The neck of our brick robot has to stand half a stud off the grid of the hull below it. Please design the thin piece that makes this shift.

Datum is the middle of its foot. Underneath it grips three studs, 4.82 mm across and 1.7 mm high, at -8, 0 and 8 mm along its length. Above, it must hold pieces whose two sockets are centred at -4 and 4 mm; the sockets are 4.74 mm wide in the neck and 4.8 mm in the other pieces. The upper seat is 3.2 mm over the foot and otherwise smooth, since part of it stays visible. Neighbours start 4.1 mm from the middle line and 12.1 mm from the middle lengthwise.

If someone lifts the robot by its head, 3.5 N pulls on the two upper studs. Everything is pressed together and parted by hand. Plan for 250,000 a year.

Two studs at -4 and 4 mm do the shift. They cause one difficulty: the underside needs pins at exactly the same places, between the three studs below, so the upper studs cannot be cored from beneath.

I therefore make them open, with a 3.0 mm bore from the top. The ring is 0.9 mm thick, cools evenly with the 1.2 mm roof, and leaves no sink mark on the smooth face. A stud is 4.82 mm across, 0.08 mm tight in the neck's socket and 0.02 mm in the others.

Below, 1.5 mm walls stand 4.8 mm apart, and the two 3.2 mm pins touch the studs beside them. The body is 7.8 by 23.8 mm, 0.2 mm short of its neighbours. ABS is stiff enough to keep the grip and springy enough to let go. With half a degree of draft, the injection mould needs no slide.

The part in CadQuery (millimetres):

```python
"""Jumper 1x3."""

from math import radians, tan
import cadquery as cq

U = 8  # stud and hole pitch
PLATE = 3.2
GAP = 0.1  # each face stands this far inside the grid
CLUTCH = 0.02  # of studs, which come apart by hand; the moulds of studs, sockets, pins and holes are matched to 0.01
SOCKET = 4.8  # at its mouth; it narrows by the draft, as the stud does
STUD_D = SOCKET + CLUTCH
STUD_H = 1.7
BAR = 3.2
STUD_BORE = 3.0  # of open studs, whose wall has to fill
ROOF = 1.2
LEAD = 0.2  # lead-in of studs
DRAFT = 0.5
LEAN = tan(radians(DRAFT))

n = 3
depth = PLATE - ROOF

skin = cq.Workplane("XY").rect(U - 2 * GAP, n * U - 2 * GAP).extrude(PLATE, taper=DRAFT)
room = cq.Workplane("XY").rect(SOCKET, (n - 1) * U + SOCKET).extrude(depth, taper=DRAFT)

# Pins hang from the roof and narrow towards the mouth
pin = cq.Solid.makeCone(BAR / 2, BAR / 2 + LEAN * depth, depth)
pins = cq.Workplane("XY").rarray(U, U, 1, n - 1).eachpoint(lambda loc: pin.moved(loc))

# Open studs
r = STUD_D / 2
stud = (
    cq.Workplane("XZ")
    .polyline([
        (STUD_BORE / 2, 0),
        (r, 0),
        (r - LEAN * (STUD_H - LEAD), STUD_H - LEAD),
        (r - LEAD, STUD_H),
        (STUD_BORE / 2, STUD_H),
    ])
    .close()
    .revolve(360, (0, 0, 0), (0, 1, 0))
    .val()
)
studs = (
    cq.Workplane("XY", origin=(0, 0, PLATE))
    .rarray(U, U, 1, n - 1)
    .eachpoint(lambda loc: stud.moved(loc))
)

result = skin.cut(room).union(pins).union(studs)
```
